This rod joins a puppet arm to the end of a sliding steel bar. Datum: the bar's end face.

- **Bar:** M4 thread, 12 mm deep.
- **Wing nut:** M4, with a 3.6 mm boss. It locks the rod against the bar, and needs some thread to back off along.
- **Ball:** 8 mm, its centre 50 mm from the datum. Its 3.1 mm blind hole ends 1.5 mm beyond the centre, and the rod is brazed in.
- **Cups:** they grip the ball from two sides. Their faces are 4.9 mm apart and 6.5 mm across, and the rod must tilt 15° each way between them.

The level arm ends 160 mm beyond the ball and carries a 300 g puppet; the arm itself weighs 60 g. The rod must not take a set. 200 a year, for dry indoor use.

Two neighbours want different diameters. The bar asks for M4. Between the cups a 4 mm rod would touch at just under 8° of tilt, while 3 mm reaches 15° and fits the ball's hole. So the rod is 4 mm wire with its last 8 mm turned down to 3 mm, and a short cone between.

The moment at the bar's face is 3 N × 0.21 m + 0.6 N × 0.13 m ≈ 0.71 N m. On the thread's 3.1 mm core that makes about 240 MPa. Soft 304 would bend there, so the rod is cut from hard-drawn wire. It should be brazed briefly to keep that strength.

It reaches 9 mm into the bar and 1.5 mm past the ball's centre, 60.5 mm in all. The thread is 23 mm long, which leaves 14 mm outside the bar for the wing nut.

CAD program (FreeCAD, mm):

```python
"""Root rod. z = 0 at the end face of the steel bar (the rack), into which its M4 thread goes."""

import FreeCAD as App
import Part
from FreeCAD import Vector

EDGE = 0.3
BALL_SEAT = 1.5
ROD_D = 3
ROOT_D = 4
ROOT_L = 50
ROOT_NECK_L = 8
ROOT_IN_RACK = 9


def half_section(*points):
    """A closed outline (radius, z) to revolve about Z."""
    outline = [Vector(r, 0, z) for r, z in points]
    return Part.Face(Part.makePolygon(outline + outline[:1]))


end = ROOT_L + BALL_SEAT
neck, step = end - ROOT_NECK_L, (ROOT_D - ROD_D) / 2
rod = half_section((0, -ROOT_IN_RACK), (ROOT_D / 2 - EDGE, -ROOT_IN_RACK), (ROOT_D / 2, EDGE - ROOT_IN_RACK), (ROOT_D / 2, neck - 2 * step),
                   (ROD_D / 2, neck), (ROD_D / 2, end - EDGE), (ROD_D / 2 - EDGE, end), (0, end)).revolve(Vector(0, 0, 0), Vector(0, 0, 1), 360)

result = rod
Part.show(result)
```
